- Body of a hanging delta robot; carries three drives and shelters wiring to IP54.
- Datum: centre axis, z = 0 at the shoulders; mm.
- Frame plates: tops at z 220, inner edges at radius 190, at −30°, 90°, 210°. Each takes two M12 bolts 28 apart about radius 212, 21° off tangent.
- Drives: faces at z 92, along −90°, 30°, 150°. Along/across: M10 from above at (124, 40), (124, −42), (88, −44), (88, 6); 8 mm dowels at (155, 42), (158, −44).
- Cover: 338 × 8 at z 275, twelve M5 on 322; gasket 292/305 × 2.
- Arm buffers: M8, 30 across, in plate directions at radius 113, z 102, facing outward and 57° down; 4.3 kN each.
- Cable exits: M25 above each drive, radius 190, z 125; four M12 through the floor at radius 24. Drain: M20 at (−64, −56).
- Protective earth: M6 screw from above, on a bare spot face in the floor over the −90° drive, at (84, −19) along/across.
- Robot 72 kg; 322 N m per drive.
- 200 a year.

The body must join frame, drives and stops stiffly and still leave a dry room for cables. One hollow A356 sand casting does this, and 200 a year suits patterns and cores better than a die.

A main core forms the bowl. A side core opens a pier above each drive, so cables leave right over their motor. Pier walls are 7.5 to 11 mm; the floor is 17 mm because the drives hang from it. Spot faces leave 15 mm under the M10 washers.

The frame lugs are 78 mm high. Wells 15.5 mm deep take the M12 washer and head, 14.5 mm together, below the top. Sloping pads under the bowl meet the buffers square, so the 4.3 kN does not bend their studs.

The cover seats on metal. A bed 1.6 mm deep squeezes the 2 mm gasket by a fifth. Main joint faces have 3 mm of milling stock, and the rim, lugs and piers have 1.5° of draft.

The piers widen upward by 2.2 mm a side over their 84 mm, because upright faces would drag in the sand. At their roofs they reach radius 192, below the parting at z 217 and under a rim of radius 180. Sand there would lock the pattern in, so an outside core fills the space over each pier's roof and its rounded edges, up to the parting. Each M25 gland seats on a 36 mm spot face at radius 190, which cuts 0.5 to 1.4 mm into the sloping wall, and goes deeper where a casting runs small.

CAD program (build123d, mm):

```python
"""Base."""

import functools
import math
from build123d import *

ARM_WAYS = (-30, 90, 210)  # right, rear and left chain
DRIVE_LAG = 60  # each motor points outward midway between two arms
SHOULDER_R = 90
ARM_STOP = -33
PITCH = {3: 0.5, 4: 0.7, 5: 0.8, 6: 1, 8: 1.25, 10: 1.5, 12: 1.75}
TAP_DRILL = {3: 2.5, 4: 3.3, 5: 4.2, 6: 5, 8: 6.8, 10: 8.5}
CLEAR = {3: 3.4, 4: 4.5, 5: 5.5, 6: 6.6, 8: 9, 10: 11, 12: 13.5}
LEAD_IN = 0.5
DRAFT, STOCK = 1.5, 3
RIM_R, RIM_TOP, CONE_TOP, BOWL_R, PAD_Z = 180, 265, 198, 104, 92
LIP_R, SEAT_Z, SEAT_R, RIM_EDGE, LUG_EDGE = 170, 275, 173, 4, 7
WALL, FLOOR_TOP, MOUTH_R, MOUTH_Z, SHELF_Z = 9, 109, 146, 262, 246
LUG_AT, LUG_R, LUG_BOTTOM, LUG_TOP, LUG_BLEND = 208, 34, 220, 298, 28
PARTING_Z = LUG_BOTTOM - STOCK
BOLT_AT = 212
BOLT_SPAN = 28
BOLT_SKEW = 21
BOLT_WELL_D = 25
BOLT_WELL = 15.5
PIER_IN, PIER_OUT, PIER_W, PIER_TOP, PIER_EDGE, PIER_BLEND = 75, 190, 126, 173, 10, 12
PAD_SCREWS = ((124, 40), (124, -42), (88, -44), (88, 6))  # M10, from inside the bowl
PAD_DOWELS = ((155, 42), (158, -44))
DOWEL_D = 8
DOWEL_PLAY = 0.03
SPOT_D, SPOT_Z = 22, 107
PIER_GLAND_D, PIER_GLAND_Z, PIER_SPOT_D = 25, 125, 36
FLOOR_GLAND_D, FLOOR_GLAND_AT = 12, 24
VENT_D = 20
VENT_AT = (-64, -56)
GASKET_R = 153
GASKET_BED = 1.6
COVER_SCREW_AT = 161
COVER_SCREWS = 12
COVER_TAP = 14
FLOOR_EARTH = (84, -19)
ARM_TOP = 56
BUFFER_AT, BUFFER_D, BUFFER_H, BUFFER_STUD, BUFFER_SPOT_D, BUFFER_PAD_DRAFT = 75, 30, 17, 10, 32, 7
UP, DOWN = (Align.CENTER, Align.CENTER, Align.MIN), (Align.CENTER, Align.CENTER, Align.MAX)
CUT = Mode.SUBTRACT
TAPER = math.tan(math.radians(DRAFT))


def polar(radius, angle):
    return radius * math.cos(math.radians(angle)), radius * math.sin(math.radians(angle))


def circle_of(diameter, count, start=0):
    return [polar(diameter / 2, start + 360 * k / count) for k in range(count)]


def turned(point, angle):
    v = Vector(*point).rotate(Axis.Z, angle)
    return v.X, v.Y


def outline(corners):
    """A face through (x, y) or (x, y, corner radius)."""
    points = [c[:2] for c in corners]
    area = sum(a[0] * b[1] - b[0] * a[1] for a, b in zip(points, points[1:] + points[:1]))
    with BuildSketch() as face:
        Polygon(*(points if area > 0 else points[::-1]), align=None)
        for x, y, radius in (c for c in corners if len(c) > 2 and c[2]):
            fillet(face.vertices().sort_by_distance((x, y, 0))[0], radius)
    return face.sketch


def section(corners):
    """A half section of (radius, z), to revolve about Z."""
    return Plane.XZ * outline(corners)


def hole(d, depth, lead=0):
    """Cuts down from each current location; lead chamfers the mouth."""
    Cylinder(d / 2, depth, align=DOWN, mode=CUT)
    if lead:
        Cone(d / 2, d / 2 + lead, lead, align=DOWN, mode=CUT)


def drill_depth(size, depth):
    return depth + math.ceil(2.5 * PITCH[size])


def tapped(size, depth):
    hole(size, depth)
    hole(TAP_DRILL[size], drill_depth(size, depth))


def ring(bore, outside, z0, z1, mode=Mode.ADD):
    revolve(section([(bore / 2, z0), (outside / 2, z0), (outside / 2, z1), (bore / 2, z1)]), Axis.Z, mode=mode)


def facing(origin, way):
    """A location on a face whose outward normal is way."""
    return Plane(origin, z_dir=way).location


SHOULDER = Rot(0, 0, DRIVE_LAG) * Pos(SHOULDER_R, 0, 0) * Rot(90, 0, 0)
DRIVE_WAYS = [way - DRIVE_LAG for way in ARM_WAYS]
BOLTS = [turned((BOLT_AT + x, y), way) for way in ARM_WAYS for x, y in circle_of(BOLT_SPAN, 2, 90 + BOLT_SKEW)]
BASE_SCREWS = [turned(p, way) for way in DRIVE_WAYS for p in PAD_SCREWS]
BASE_DOWELS = [turned(p, way) for way in DRIVE_WAYS for p in PAD_DOWELS]
BASE_EARTH = turned(FLOOR_EARTH, DRIVE_WAYS[0])
FLOOR_GLANDS = circle_of(2 * FLOOR_GLAND_AT, 4, 45)
PIER_GLANDS = [facing((*polar(PIER_OUT, way), PIER_GLAND_Z), (*polar(1, way), 0)) for way in DRIVE_WAYS]
COVER_HOLES = circle_of(2 * COVER_SCREW_AT, COVER_SCREWS, 15)
BUFFER_SEATS = [Rot(0, 0, way - DRIVE_LAG) * SHOULDER * Rot(0, 0, -ARM_STOP) * facing((BUFFER_AT, ARM_TOP + BUFFER_H, 0), (0, -1, 0)) for way in ARM_WAYS]


def lug_plan():
    with BuildSketch() as plan:
        with Locations((LUG_AT, 0)):
            Rectangle(LUG_AT - LIP_R + WALL, 2 * LUG_R, align=(Align.MAX, Align.CENTER))
            Circle(LUG_R)
    return plan.sketch


@functools.cache
def base_skin():
    """The outside of the base as cast, with stock on the faces that are machined."""
    low, rise = PAD_Z - STOCK, RIM_TOP - PARTING_Z
    lug = lug_plan()
    # The piers widen toward the parting; an outside core shapes the space over each roof
    foot, roof = PIER_W / 2, PIER_W / 2 + (PIER_TOP - low) * TAPER
    with BuildPart() as pier:
        extrude(Plane.YZ.offset(PIER_IN - WALL) * outline([(-foot, low), (foot, low), (roof, PIER_TOP), (-roof, PIER_TOP)]), PIER_OUT)
        split(bisect_by=Plane((PIER_OUT, 0, low), z_dir=(1, 0, -TAPER)), keep=Keep.BOTTOM)
        fillet([e for e in pier.edges() if e.center().Z > low + 1 and e.center().X > PIER_IN], PIER_EDGE)
    with BuildPart() as post:
        extrude(Plane.XY.offset(PARTING_Z) * lug, LUG_TOP + STOCK - PARTING_Z, taper=DRAFT)
        fillet(post.faces().sort_by(Axis.Z)[-1].edges(), LUG_EDGE)
    with BuildPart() as pad:
        Cone(BUFFER_D / 2 + BUFFER_H * math.tan(math.radians(BUFFER_PAD_DRAFT - ARM_STOP)), BUFFER_D / 2, BUFFER_H, align=DOWN)
    with BuildPart() as skin:
        knee = RIM_R - (PARTING_Z - CONE_TOP) * TAPER
        revolve(section([(0, low), (BOWL_R, low), (knee, CONE_TOP, 24), (RIM_R, PARTING_Z), (0, PARTING_Z)]), Axis.Z)
        with Locations(*[Rot(0, 0, way) for way in DRIVE_WAYS]):
            add(pier.part)
        fillet([e for e in skin.edges(Select.NEW) if e.center().Z > low + 1], PIER_BLEND)
        with Locations(*[seat * Pos(0, 0, STOCK - 1) for seat in BUFFER_SEATS]):
            add(pad.part)
        split(bisect_by=Plane.XY.offset(low))
        with BuildSketch(Plane.XY.offset(PARTING_Z)) as plan:
            Circle(RIM_R)
            with PolarLocations(0, 3, ARM_WAYS[0]):
                add(lug)
            fillet([v for v in plan.vertices() if abs(math.hypot(v.X, v.Y) - RIM_R) < 0.01 and abs(v.Y) > 1], LUG_BLEND)
        extrude(amount=rise, taper=DRAFT)
        fillet(skin.faces().sort_by(Axis.Z)[-1].edges(), RIM_EDGE)
        with PolarLocations(0, 3, ARM_WAYS[0]):
            add(post.part)
        revolve(section([(0, RIM_TOP - 1), (LIP_R + 4, RIM_TOP - 1), (LIP_R + 4, RIM_TOP), (LIP_R, RIM_TOP, 3), (LIP_R - 1, SEAT_Z + STOCK), (0, SEAT_Z + STOCK)]), Axis.Z)
    return skin.part


@functools.cache
def base_room():
    """The cored inside of the bowl and of its three piers."""
    with BuildPart() as pocket:
        with Locations((PIER_IN - 2 * WALL, 0, FLOOR_TOP)):
            Box(PIER_OUT - PIER_IN + WALL, PIER_W - 2 * WALL + 4, PIER_TOP - WALL - FLOOR_TOP, align=(Align.MIN, Align.CENTER, Align.MIN))
        fillet(pocket.edges(), 3)
    with BuildPart() as room:
        inside = RIM_R - WALL - 1
        revolve(section([(0, FLOOR_TOP), (BOWL_R + 1, FLOOR_TOP, 8), (inside, CONE_TOP + 3, 15), (inside, SHELF_Z, 6), (MOUTH_R, MOUTH_Z), (MOUTH_R, LUG_TOP + STOCK), (0, LUG_TOP + STOCK)]), Axis.Z)
        with Locations(*[Rot(0, 0, way) for way in DRIVE_WAYS]):
            add(pocket.part)
    return room.part


skin, room = base_skin(), base_room()
with BuildPart() as base:
    add(skin)
    add(room, mode=CUT)
    # Mill the drive faces, the lugs' tops, the cover's seat, the gasket's bed and the lugs' undersides
    ring(0, 3 * RIM_R, PAD_Z - 2 * STOCK, PAD_Z, CUT)
    ring(0, 3 * RIM_R, LUG_TOP, LUG_TOP + 2 * STOCK, CUT)
    ring(0, 2 * SEAT_R, SEAT_Z, LUG_TOP, CUT)
    ring(0, 2 * GASKET_R, SEAT_Z - GASKET_BED, SEAT_Z, CUT)
    ring(2 * RIM_R + 2, 3 * RIM_R, PARTING_Z - 1, LUG_BOTTOM, CUT)
    with Locations(*[(*p, LUG_TOP) for p in BOLTS]):
        hole(CLEAR[12], LUG_TOP - PARTING_Z)
        hole(BOLT_WELL_D, BOLT_WELL)
    with Locations(*[(*p, SEAT_Z) for p in COVER_HOLES]):
        tapped(5, COVER_TAP)
    with Locations(*[(*p, FLOOR_TOP + STOCK) for p in BASE_SCREWS]):
        hole(SPOT_D, FLOOR_TOP + STOCK - SPOT_Z)
        hole(CLEAR[10], FLOOR_TOP + STOCK - PAD_Z)
    with Locations((*BASE_EARTH, FLOOR_TOP + STOCK)):
        hole(SPOT_D, FLOOR_TOP + STOCK - SPOT_Z)
        hole(6, FLOOR_TOP + STOCK - PAD_Z)
    with Locations(*[facing((*p, PAD_Z), (0, 0, -1)) for p in BASE_DOWELS]):
        hole(DOWEL_D + DOWEL_PLAY, FLOOR_TOP - PAD_Z, LEAD_IN)
    with Locations(*[(*p, FLOOR_TOP) for p in FLOOR_GLANDS]):
        hole(FLOOR_GLAND_D, FLOOR_TOP - PAD_Z)
    with Locations((*VENT_AT, FLOOR_TOP)):
        hole(VENT_D, FLOOR_TOP - PAD_Z)
    with Locations(*PIER_GLANDS):
        Cylinder(PIER_SPOT_D / 2, WALL, align=UP, mode=CUT)  # an upright seat on the sloping wall
        hole(PIER_GLAND_D, WALL)
    with Locations(*BUFFER_SEATS):
        Cylinder(BUFFER_SPOT_D / 2, BUFFER_H, align=UP, mode=CUT)
        hole(8, 2 * BUFFER_STUD)

result = base.part
```
